- Bearing in the knee hinge of a leg exerciser, between a fixed pin and a swinging steel hinge half.
- Datum: pin axis, and the inner face of the hinge half, which is 10 mm thick with a 13 mm bore through it.
- The other hinge half must be kept 1 mm from that face.
- Pin: 9.94 mm, with a 15 mm head that has a small radius beneath. The space under the head, from the other hinge half, is 11.4 mm.
- Stop pins sweep grooves in the inner face from 8.1 mm radius outward.
- The slings' pull tilts the pin with up to 7 N·m. It swings through 120 degrees about once a minute, for hours; grease is allowed.
- The knee's angle is read off the pin, so play matters.
- 3,000 a year.

Tilt, not weight, decides the material. Over the 10.9 mm of bore that bear, 7 N·m give an edge pressure of 6 × 7,000 / (10 × 10.9²) = 35 MPa. That is too much for a plastic bush that has to keep its play for years, so it is greased phosphor bronze, turned from bar with body, flange and bore in one chucking.

The body is 13.03 mm, 0.03 mm tight in its seat. The bore is 10 mm, so only a few hundredths of play remain on the pin after pressing.

A flange 1 mm thick keeps the hinge halves apart. At 16 mm across it stops just short of the stop pins' grooves. The body is 10.3 mm long and stands 0.3 mm out of the hinge half, so the pin's head rubs on bronze, with 0.1 mm of end play. A 0.4 mm chamfer at that end clears the radius under the head.

CAD program (build123d, mm):

```python
"""Knee bush, about the pin's axis. z = 0 is the face of the other hinge half; the inner face that the bush is pressed into is at z = 1."""

from build123d import *

KNUCKLE_T = 10
KNUCKLE_GAP = 1
KNEE_PIN_D = 10
KNEE_SEAT = 13
KNEE_MOUTH = 0.4                        # the bush's bore is chamfered for the radius under the pin's head
KNEE_TIGHT = 0.03


def lathed(*profile):
    """A solid of revolution about z from (radius, z) corners."""
    with BuildPart() as part:
        with BuildSketch(Plane.XZ):
            with BuildLine():
                Polyline(*profile, close=True)
            make_face()
        revolve(axis=Axis.Z)
    return part.part


def bush_profile(bore, body_d, flange_d, flange, body):
    """Its flange stands on z = 0 and is trapped in the joint, so it cannot leave its seat."""
    r, top = body_d / 2, flange + body
    return [(bore / 2, 0), (flange_d / 2, 0), (flange_d / 2, flange), (r, flange), (r, top - 0.4), (r - 0.3, top), (bore / 2, top)]


KNEE_BUSH = bush_profile(KNEE_PIN_D, KNEE_SEAT + KNEE_TIGHT, 16, KNUCKLE_GAP, KNUCKLE_T + 0.3)

with BuildPart() as part:
    add(lathed(*KNEE_BUSH))
    chamfer(part.edges().filter_by(GeomType.CIRCLE).group_by(Axis.Z)[-1].sort_by(SortBy.RADIUS)[0], KNEE_MOUTH)

result = part.part
```
